- Seals a small hand hole in a robot's casting, used to reach cables and hoses.
- From the centre of the hole: the opening is 28 × 50 mm with R6 corners, in a flat milled pad of about 57 × 79 mm.
- The lid is a flat plate of 52 × 74 mm with R6 corners.
- Four M4 screws at (±20, ±31).
- Lid and pad stand 0.8 mm apart once tightened.
- Coolant splash, grinding dust and oil mist outside. The lid is opened now and then.
- Each robot has two such holes: 400 gaskets a year.

Lid and opening leave a frame 12 mm wide, and the gasket uses all of it: 52 × 74 mm outside and 28 × 50 mm inside. The Ø4.5 screw holes lie in its corners, with 3.75 mm of rubber toward the outer edge and over 8 mm toward the opening, so the seal closes on either side of each screw.

Nitrile stands the oil and coolant. The sheet is 1 mm thick and gives a fifth of that in the 0.8 mm gap.

The inside matches the opening, so no loose lip hangs over it to catch a cable. The part is symmetric and can't be fitted the wrong way round. It is laser cut from sheet.

The model, in CadQuery:

```python
"""Hatch gasket."""

import cadquery as cq

GASKET = 1
CLEAR = {3: 3.4, 4: 4.5, 5: 5.5, 6: 6.6, 8: 9, 10: 11, 16: 18}


def grid(us, vs):
    return [(u, v) for u in us for v in vs]


def both(size):
    return -size, size


HATCH = (52, 74, 5)
HATCH_WINDOW = (28, 50)
HATCH_SPOTS = grid(both(20), both(31))


def slab(size, corner, thickness):
    """A rounded rectangle standing on the XY plane."""
    return (
        cq.Workplane("XY")
        .box(*size[:2], thickness, centered=(True, True, False))
        .edges("|Z")
        .fillet(corner)
    )


size = HATCH
window = HATCH_WINDOW
corner = 6

gasket = (
    slab(size, corner, GASKET)
    .faces(">Z")
    .workplane()
    .pushPoints(HATCH_SPOTS)
    .hole(CLEAR[4])
    .cut(slab(window, corner, GASKET))
)

result = gasket
```
